This is one long side of a sand rover's closed box, and it carries two wheels. Datum: middle of the outer face, y along, z up.

- Axle units at y = ±240, z = 0: a 45 mm spigot from outside, four M5 screws at 45° on a 62 mm circle, a 3 mm pin 31 mm above centre. The drive inside shares the screws.
- Cross members: M4 screws at y = ±108, z = ±35.
- Deck and floor, 118 mm apart: M4 rows 12 and 62 mm inward. Deck screws every 80 mm from y = -320 to 320, floor screws every 160. At y = ±320 they continue into brackets that hold their own nuts.
- Nuts can't be reached once the box is shut.
- End walls 702 mm apart; their flanges start 78 mm inward.
- Each wheel: tilting moment 29 N m, torque 20 N m.
- Abrasive dust. Low mass. 12 a year.

One bent C section gives the wheels a web and both lids a flange, without a weld. I take 2 mm aluminium 5052-H32, laser-cut, bent to a 2 mm inside radius and clear anodised against wear.

The upper and lower screw pairs lie 44 mm apart, so a wheel's tilting moment puts 29 / (2 × 0.044) = 330 N on each screw.

The spigot's hole is 45.3 mm and the pin's 3.5 mm.

The flanges are 76 mm deep, which takes both screw rows and leaves 2 mm to the end walls' flanges. Their holes are 5.4 mm for clinch nuts, since nobody can hold a loose nut inside. The end holes are 4.5 mm, so those screws pass through to the brackets.

Four windows of 144 x 36 mm in each flange, between the screw rows, save about 220 g a channel. Deck and floor cover them.

The part in CadQuery (millimetres):

```python
"""Side channel."""

import cadquery as cq

WHEELBASE = 480
CLEAR = {3: 3.4, 4: 4.5, 5: 5.5}  # clearance holes
CLINCH = {4: (5.4, 7.9), 5: (6.4, 8.7)}  # shank and body of self-clinching nuts
DOWEL_PLAY = 0.5  # round a spring pin's free end
BOX_W, BOX_L, FRAME_H = 456, 706, 118
SHEET = 2
BEND_R = 2
KNUCKLE = BEND_R + SHEET  # outside radius of a bend
SIDE_FLANGE, SIDE_L = 76, BOX_L - 2 * SHEET
SIDE_WINDOW, SIDE_WINDOW_R = (36, 144), 8  # in the flanges, between the rows of screws
SCREW_ROWS = (166, 216)
SCREW_PITCH = 80
END_ROW = 4 * SCREW_PITCH
TOP_ROW = [k * SCREW_PITCH for k in range(-4, 5)]
FLOOR_ROW = TOP_ROW[::2]
CROSS_ROW = 108
CROSS_SCREW_Z = 35
MOUNT_CIRCLE = 62
MOUNT_DOWEL = 3
SPIGOT_HOLE = 45.3


def block(x, width, height, r):
    """A block from x back toward -x, its two long edges at x rounded."""
    return (
        cq.Workplane("XY")
        .box(width, SIDE_L, height)
        .translate((x - width / 2, 0, 0))
        .edges("|Y and >X")
        .fillet(r)
    )


def channel(height, flange):
    """A C section: the web's outer face at x = 0, the flanges toward -x."""
    return block(0, flange, height, KNUCKLE).cut(block(-SHEET, flange - SHEET, height - 2 * SHEET, BEND_R))


NUT4 = CLINCH[4][0]
SIDE_WINDOW_X = (sum(SCREW_ROWS) - BOX_W) / 2

side = channel(FRAME_H, SIDE_FLANGE)

for y in (-WHEELBASE / 2, WHEELBASE / 2):
    side = (
        side.copyWorkplane(cq.Workplane("YZ", origin=(0, y, 0)))
        .circle(SPIGOT_HOLE / 2)
        .polarArray(MOUNT_CIRCLE / 2, 45, 360, 4)
        .circle(CLEAR[5] / 2)
        .moveTo(0, MOUNT_CIRCLE / 2)
        .circle((MOUNT_DOWEL + DOWEL_PLAY) / 2)
        .cutBlind(-SHEET)
    )

side = (
    side.copyWorkplane(cq.Workplane("YZ"))
    .rarray(2 * CROSS_ROW, 2 * CROSS_SCREW_Z, 2, 2)
    .circle(CLEAR[4] / 2)
    .cutBlind(-SHEET)
)

# The windows of both flanges, in a row along y
side_windows = (
    cq.Workplane("XY", origin=(SIDE_WINDOW_X, 0, 0))
    .rarray(1, 2 * SCREW_PITCH, 1, len(FLOOR_ROW) - 1)
    .box(*SIDE_WINDOW, 2 * FRAME_H)
    .edges("|Z")
    .fillet(SIDE_WINDOW_R)
)
side = side.cut(side_windows)

for row, way in ((TOP_ROW, 1), (FLOOR_ROW, -1)):
    holes = [(x - BOX_W / 2, y) for x in SCREW_ROWS for y in row]
    side = (
        side.copyWorkplane(cq.Workplane("XY"))
        .pushPoints([p for p in holes if abs(p[1]) == END_ROW])
        .circle(CLEAR[4] / 2)
        .pushPoints([p for p in holes if abs(p[1]) != END_ROW])
        .circle(NUT4 / 2)
        .cutBlind(way * FRAME_H)
    )

result = side
```
